An ironworker's corner notcher needs a bed for its die holder. In mm: x from the machine's middle to the right, y from the centre plane, z from the floor.
- It rests on two frame plates, top z 675, y 43 to 85 on each side, ending at x 916. At x 670 they rise as a nose, with a 60 radius into the top; this highly stressed radius must stay uncovered.
- Die holder: sole z 715, x 684 to 863, 270 wide; six M16 screws at x 722, 778, 834 and y ±114, entering 26. The notch presses with 370 kN.
- Slugs up to 80 wide fall through on the centre plane. An 86 wide chute takes them right at 35° from x 690, z 769 to a bin beyond x 930.
- Two setting lugs, 50 wide, join its left end at x 650, y ±112.
- 300 a year.

Between the frame's top and the holder's sole there are 40 mm. I flame cut the bed from 45 mm S235, weld it on, and only then face it and tap the holes, because welding would pull a finished face out of flat.

The holder's force goes straight down into the two plates: 370 kN / (2 x 42 x 131) = 34 N/mm².

An 86 mm slot on the centre plane lets slugs and chute through. It stops at x 888, and the remaining 30 mm bridge ties the two halves together. The chute passes 45 mm under the bridge, enough for slugs lying flat.

At the left the bed is cut away over the frame plates as far as x 732, 2 mm past the end of the nose's radius. Outside the plates two ears run on to x 650. They carry the first pair of screws and the setting lugs. The M16 threads lie outside the plates and go right through.

The part in CadQuery (millimetres):

```python
"""Notch bed. Here z = 0 is its top face, which lies 715 above the floor; x and y are the machine's."""

import cadquery as cq

SIDES = (-1, 1)  # front and rear, or left and right
GAP_Y = 35
PLATE_T = 50
FACE_Y = GAP_Y + PLATE_T
NOSE_X = 670
NOTCH_BED_X, NOTCH_BED_Y, NOTCH_BED_Z = (650, 918), 150, (675, 715)
NOSE_R = 60  # the nose sweeps into the notcher's jaw inside a notch of the bed; the bed's welds end 30 short of this radius, and leave its ears free
WELD_GAP = 2
NOTCH_W = 80
NOTCH_STUDS = [(x, s * 114) for s in SIDES for x in (722, 778, 834)]
NOTCH_BRIDGE_X = 888
SLUG_WAY_Y = NOTCH_W / 2 + 3


def block(x0, x1, half_y, z0, z1):
    """A block from x0 to x1 and z0 to z1, centred across y."""
    return cq.Workplane("XY", origin=(x0, 0, z0)).box(
        x1 - x0, 2 * half_y, z1 - z0, centered=(False, True, False)
    )


thick = NOTCH_BED_Z[1] - NOTCH_BED_Z[0]
studs = cq.Workplane("XY").pushPoints(NOTCH_STUDS).circle(16 / 2).extrude(-thick)
bed = (
    block(*NOTCH_BED_X, NOTCH_BED_Y, -thick, 0)
    .cut(block(NOTCH_BED_X[0], NOSE_X + NOSE_R + WELD_GAP, FACE_Y + 1, -thick, 0))
    .cut(block(NOTCH_BED_X[0], NOTCH_BRIDGE_X, SLUG_WAY_Y, -thick, 0))
    .cut(studs)
)

result = bed
```
